- Closes the battery bay under a toy and carries its two rear wheels.
- Datum: floor under the rear axles, x forward, mm.
- Opening in the belly: x −7.9 to 61.9, y ±17.2, from z 5 to a ledge at z 6.5.
- Behind its rear edge the ledge has two windows, 5.5 wide, at y ±7.
- Brass M2.5 insert, 4 long, mouth at (66, 0, 9.5), in a round recess of 8.8, which a channel 7.4 wide and 1.5 deep joins to the opening.
- Two AAA cells at y ±5.5, undersides at z 7, must not drop.
- Rear axles: 2 mm, z 10, running at y ±8 and ±15.5. A separate housing clasps them from above. It seats at z 12.3 and takes one 2.3 x 6 tapping screw at (0, 0).
- Up to 20 N from a hand on the toy's back.
- Toy standards: opens only with a tool, and the screw stays with the door.
- 100,000 a year.

The door is opened at every battery change, so it has to come off with one screw and go back only one way. It is an ABS moulding, 1.5 mm thick and flush with the belly.

Two hooks, 5 mm wide and 1.2 thick, go through the windows and hold the rear edge. In front, a cup rises to z 9 and sinks the head of an M2.5 x 6 screw. From its seat at z 7.5 the screw reaches z 13.5, through the whole insert. A nylon washer fits in the 0.5 mm above the cup and keeps the screw in the door.

Four ribs, 2 mm wide, carry the lower halves of the axle seats, and a 4.6 mm post takes the housing's screw. The floor pushes the wheels upward, so the load seats the door on its ledge and spares the hooks and the M2.5 screw. It reaches the door through the housing's screw: the wheels run at y ±20.8, outside their bearings, so 20 N on them pulls that screw with 20 x 12.8 / 7.5 = 34 N. Its thread in the ABS post holds several times as much. Two low ribs end 0.1 mm under the cells.

The part in CadQuery (millimetres):

```python
"""Battery door. Here x = 0 lies 112 mm ahead of the rear axles, the brief's datum; y and z are the same."""

import math
import cadquery as cq

WALL = 1.5
BELLY = 5  # ground clearance
DRAFT = 0.6
PLAY = 0.1
LEAD = 0.3  # lead-in chamfers
SHAFT_D = 2
FLOOR = BELLY + WALL
WHEEL_D = 20
AXLE_Z = WHEEL_D / 2
CELL_D, CELL_L, CELL_Y, CELL_Z = 10.3, 44.3, 5.5, 12.2
BAY_FRONT = -51.5
CONTACT_T = 0.4
DOME_H = 1
SPRING_L = 4.5
BAY_REAR = BAY_FRONT - CELL_L - 2 * CONTACT_T - DOME_H - SPRING_L
DOOR_X = (-119.7, BAY_FRONT + 1.2)
DOOR_Y = 17
HOOK_Y, HOOK_W, HOOK_L = 7, 5, 1.6  # two hooks hold the door's rear edge
DOOR_SCREW_X, DOOR_CUP_D, DOOR_CUP_Z = -46, 8.4, 9
REAR_X, REAR_BEARINGS, BEARING_W, HOUSING_Z = -112, (8, 15.5), 2, 12.3
SMALL_SCREW = (2.3, 6)


def tan(degrees):
    return math.tan(math.radians(degrees))


def pad(xs, ys, root, tip, corner=0, draft=DRAFT):
    """A drafted block from height root up to height tip, where it has its sizes."""
    grow = (tip - root) * tan(draft)
    size = [abs(b - a) + 2 * grow for a, b in (xs, ys)]
    outline = cq.Sketch().rect(*size)
    if corner:
        outline = outline.vertices().fillet(corner + grow).reset()
    return (
        cq.Workplane("XY", origin=(sum(xs) / 2, sum(ys) / 2, root))
        .placeSketch(outline)
        .extrude(tip - root, taper=draft)
    )


def about(middle, width):
    return middle - width / 2, middle + width / 2


def turned(outline, x=0, y=0):
    """A solid of revolution about an upright axis, from points (radius, height)."""
    return (
        cq.Workplane("XZ")
        .polyline(outline)
        .close()
        .revolve(360, (0, 0, 0), (0, 1, 0))
        .rotate((0, 0, 0), (0, 0, 1), 37)
        .translate((x, y, 0))
    )


def post(x, y, d, root, tip, draft=DRAFT):
    """A drafted round post from height root to height tip, where it has its diameter."""
    return turned([(0, root), (d / 2 + abs(tip - root) * tan(draft), root), (d / 2, tip), (0, tip)], x, y)


def bore(x, y, d, mouth, floor, draft=0):
    """The pin that forms a hole of diameter d, with a lead-in at its mouth."""
    way, r = math.copysign(1, floor - mouth), d / 2
    return turned(
        [
            (0, mouth),
            (r + LEAD, mouth),
            (r, mouth + way * LEAD),
            (r - abs(floor - mouth) * tan(draft), floor),
            (0, floor),
        ],
        x,
        y,
    )


def pilot(x, y, screw, mouth, floor):
    return bore(x, y, 0.84 * screw[0], mouth, floor, 0.5)


AXLE_SEAT_D = SHAFT_D + 0.2


def rear_bearings(root):
    """Four ribs with half the rear axles' seats; door and housing each carry one set."""
    ribs = cq.Workplane("XY")
    for y in REAR_BEARINGS:
        for hand in (1, -1):
            ribs = ribs.add(pad(about(REAR_X, 7), about(hand * y, BEARING_W), root, AXLE_Z))
    seat = (
        cq.Workplane("XZ", origin=(REAR_X, 0, AXLE_Z))
        .circle(AXLE_SEAT_D / 2)
        .extrude(DOOR_Y, both=True)
    )
    return ribs.combine().cut(seat)


door = (
    pad(DOOR_X, (-DOOR_Y, DOOR_Y), BELLY, FLOOR, 2, 2)
    .union(pad((DOOR_X[1] - 1, DOOR_SCREW_X - 1.5), about(0, DOOR_CUP_D - 1.4), BELLY, FLOOR, draft=2))
    .union(post(DOOR_SCREW_X, 0, DOOR_CUP_D - 0.2, BELLY, DOOR_CUP_Z, 1))
    .union(post(REAR_X, 0, 2 * SMALL_SCREW[0], FLOOR - 1, HOUSING_Z))
    .union(rear_bearings(FLOOR))
)
x = DOOR_X[0]
for hand in (1, -1):
    rib = pad((BAY_REAR + 6, BAY_FRONT - 6), about(hand * CELL_Y, 1.2), FLOOR, CELL_Z - CELL_D / 2 - PLAY)
    hook = (
        cq.Workplane("XZ", origin=(0, hand * HOOK_Y, 0))
        .polyline(
            [
                (x, FLOOR),
                (x + 2.6, FLOOR),
                (x + 2.4, FLOOR + 1.3),
                (x - HOOK_L, FLOOR + 1.3),
                (x - HOOK_L, FLOOR + PLAY + LEAD),
                (x - HOOK_L + LEAD, FLOOR + PLAY),
                (x, FLOOR + PLAY),
            ]
        )
        .close()
        .extrude(HOOK_W / 2, both=True)
    )
    door = door.union(rib).union(hook)
door = (
    door.cut(post(DOOR_SCREW_X, 0, 5.5, BELLY - 1, DOOR_CUP_Z - WALL, 1))
    .cut(post(DOOR_SCREW_X, 0, 2.7, BELLY, DOOR_CUP_Z + 1, 0))
    .cut(pilot(REAR_X, 0, SMALL_SCREW, HOUSING_Z, FLOOR))
)

result = door
```
